This is the small body at the end of a robot's wrist. It tilts ±115° in a fork and carries the turning tool flange. Two degrees past either end its nose meets a polyurethane buffer in the fork. The two axes cross at right angles, and that point is the datum.

The fork's gap is 37 mm wide. On each side a trunnion centres in a 28 mm bore and seats at 18 mm, with four screws on a 34 mm circle at 30, 150, 210 and 330°. One trunnion drives and also has two 3 mm dowels on that circle, at 0 and 180°, square to the tool axis. Their holes are reamed through the trunnion into the body, and the two stay a pair.

On the tool axis sit two angular contact bearings, 15 x 28 x 7, starting at 23 and 41, and a 20 x 28 x 4 seal beyond them. The flange's back begins at 55. A pair of bevel gears, 27.4 mm across, meets at the centre and goes in through the bores. A 28 mm cap closes the rear. To set the zeros of both axes, the body's rim takes two 4 mm pins square to both, one level with the centre and one at 33.

The tool's worst load is 180 N, 165 mm out. The inside holds grease, the outside gets coolant. 1,500 a year.

The fork leaves little room, so strength has to come from the material. The body is 36 mm wide, 0.5 mm clear on each side, and a 28 mm bearing then leaves walls of only 4 mm. The tool's load puts 180 × 138.5 / 18 = 1.4 kN on the front bearing, so I choose 42CrMo4.

The outline is a 26 mm radius round the tilt axis, drawn out to a flat nose at 54. That ends 1 mm short of the flange. Its edges are chamfered 2.5 mm, to pass the round corners of the gap.

The bearings sit against an 11 mm shoulder with a 24 mm bore. The rear bore stays 28 mm right through, so gear, bearing and cap all go in that way.

It is milled from a block. Both bearing seats are ground in one holding, which keeps them in line. Two M8 x 1 ports let grease in and air out. The outside is blackened.

CAD program (OpenSCAD, mm):

```openscad
// Tilt housing. The origin is where the axes cross; axis 5, the tilt, lies along y, and axis 6, the tool's, along z.

$fn = 96;
eps = 0.01;

DRILL_POINT = 118;
LEAD = 0.5;
DATUM_OUTSIDE = 4;  // calibration holes, one on each side of each joint: at the axis's zero, pins in them lie in one plane with it
DATUM_WIDTH = 5;
GREASE_PLUG = 8;  // DIN 906, taper thread

FLANGE_BEARING_OUTSIDE = 28;
FLANGE_BEARING_WIDTH = 7;
FLANGE_BEARINGS_AT = [23, 41];
TILT = [[0, 0, 26], [14, 50, 4], [-14, 50, 4]];  // x, z and radius
TILT_HALF = 18;
TILT_NOSE = 54;
TILT_EDGE = 2.5;  // chamfer that keeps the housing off the round corners of the fork's gap while a buffer is crushed
TILT_PLUGS = [[35.5, 19.5], [0, 25]];  // between the flange bearings, and at the mitre gears: level, and how far out each ends; both lie free with axis 5 at zero
TRUNNION_PILOT = 28;
TRUNNION_BOLTS = [for (a = [30, 150, 210, 330]) 17 * [cos(a), sin(a)]];
TRUNNION_DOWELS = [[17, 0], [-17, 0]];
TILT_DATUMS = [[0, TILT[0][2]], [33, 21.5]];  // of axes 5 and 6: level, and how far out each starts

// Frames whose z lies along axis 5 (towards -y) and along x
module axis5() rotate([90, 0, 0]) children();
module across() rotate([90, 0, 90]) children();

// The tools go down from the origin
module bore(d, depth)
    translate([0, 0, -depth]) cylinder(d = d, h = depth + eps);

module seat(d, depth)
    rotate_extrude()
        polygon([[0, eps], [d / 2 + LEAD, eps], [d / 2 + LEAD, 0],
                 [d / 2, -LEAD], [d / 2, -depth], [0, -depth]]);

module drill(d, depth)
    rotate_extrude()
        polygon([[0, eps], [d / 2, eps], [d / 2, -depth],
                 [0, -depth - d / 2 / tan(DRILL_POINT / 2)]]);

module tap(d, depth, pitch) {
    bore(d, depth);
    drill(d - pitch, depth + 3 * pitch);
}

module ream(d, depth) {
    bore(d, depth);
    drill(d - 0.15, depth);
}

module body()
    axis5() hull()
        for (c = TILT) translate([c[0], c[1], 0]) {
            cylinder(r = c[2], h = 2 * (TILT_HALF - TILT_EDGE), center = true);
            cylinder(r = c[2] - TILT_EDGE, h = 2 * TILT_HALF, center = true);
        }

module flange_bores() {
    translate([0, 0, TILT_NOSE])
        seat(FLANGE_BEARING_OUTSIDE, TILT_NOSE - FLANGE_BEARINGS_AT[1]);
    translate([0, 0, FLANGE_BEARINGS_AT[1]])
        bore(24, FLANGE_BEARINGS_AT[1] - FLANGE_BEARINGS_AT[0] - 6);
    translate([0, 0, -27]) rotate([180, 0, 0])
        seat(FLANGE_BEARING_OUTSIDE, 27 + FLANGE_BEARINGS_AT[0] + FLANGE_BEARING_WIDTH);
}

module trunnion_holes()
    axis5() {
        translate([0, 0, TILT_HALF]) seat(TRUNNION_PILOT, 2 * TILT_HALF + 0.5);
        for (side = [0, 1], p = TRUNNION_BOLTS)
            mirror([0, 0, side]) translate([p[0], p[1], TILT_HALF]) tap(3, 7, 0.5);
        for (p = TRUNNION_DOWELS)
            translate([p[0], p[1], TILT_HALF]) ream(3, 6);
    }

module datums()
    across()
        for (p = TILT_DATUMS)
            translate([0, p[0], p[1]]) ream(DATUM_OUTSIDE, DATUM_WIDTH);

module ports()
    across()
        for (p = TILT_PLUGS)
            translate([0, p[0], -p[1] - 2]) cylinder(d = GREASE_PLUG, h = p[1] + 2 - 11);

difference() {
    body();
    flange_bores();
    trunnion_holes();
    datums();
    ports();
}
```
